- On the turntable of a powered moving skate, this is the stop that pushes a machine's base rail along.
- Datum: turntable axis, z = 0 on the load face, y toward the rear.
- The disc below is 290 mm across and 15 mm thick. Bearing seats hollow its underside from 74 to 95 mm and from 124.5 to 140.5 mm radius.
- A front stop has its face at y = -65. Rails up to 130 mm wide must drop in between with about 20 mm to spare.
- The machine's underside may lie 40 mm above the load face.
- It turns with the disc and may not reach beyond it.
- Load: up to 33 kN rearwards, at worst at the top edge.
- Knocks from steel rails; damp floors.
- 300 a year.

The stop needs a flat face to the rail and enough depth behind it not to tip. It is milled from C45 flat bar, as a segment of a circle: face at y = 86, 196 mm long, rear edge on a 137 mm radius inside the disc's rim. That leaves 151 mm to the front stop. A height of 32 mm stays below the machine.

Three M10 screws hold it, so a battered cheek can be replaced. They stand on a 106 mm radius, 20 degrees apart, between the bearing seats that hollow the disc.

With 33 kN at the top edge, the cheek tips about its rear, 31 mm behind the middle screw: 33 x 32 / 31 = 34 kN, or about 11 kN a screw, which M10 screws of class 12.9 carry easily. Counterbores 14 mm deep sink the heads and leave 18 mm of steel under them. The top edges are chamfered 1 mm.

The model, in FreeCAD:

```python
"""Rear cheek."""

import math
import FreeCAD as App
import Part
from FreeCAD import Vector

CHEEK_H = 32
REAR_CHEEK_Y, REAR_CHEEK_L, REAR_CHEEK_R, REAR_CHEEK_EDGE = 86, 196, 137, 1
CHEEK_SCREW_R, CHEEK_SCREW_STEP, CHEEK_CBORE, CHEEK_CBORE_DEPTH = 106, 20, 18, 14


def polar(radius, angles):
    return [(radius * math.cos(math.radians(a)), radius * math.sin(math.radians(a))) for a in angles]


CHEEK_SCREWS = polar(CHEEK_SCREW_R, (90 - CHEEK_SCREW_STEP, 90, 90 + CHEEK_SCREW_STEP))

# its origin is the turntable's axis
x = REAR_CHEEK_L / 2
y = math.sqrt(REAR_CHEEK_R**2 - x**2)
sides = Part.makePolygon([Vector(-x, y, 0), Vector(-x, REAR_CHEEK_Y, 0), Vector(x, REAR_CHEEK_Y, 0), Vector(x, y, 0)])
arc = Part.Arc(Vector(x, y, 0), Vector(0, REAR_CHEEK_R, 0), Vector(-x, y, 0)).toShape()
p = Part.Face(Part.Wire(sides.Edges + [arc])).extrude(Vector(0, 0, CHEEK_H))
p = p.makeChamfer(REAR_CHEEK_EDGE, [e for e in p.Edges if e.CenterOfMass.z > CHEEK_H - 0.01])
for x, y in CHEEK_SCREWS:
    p = p.cut(Part.makeCylinder(11 / 2, CHEEK_H, Vector(x, y, 0)))
    p = p.cut(Part.makeCylinder(CHEEK_CBORE / 2, CHEEK_CBORE_DEPTH, Vector(x, y, CHEEK_H - CHEEK_CBORE_DEPTH)))

result = p
Part.show(result)
```
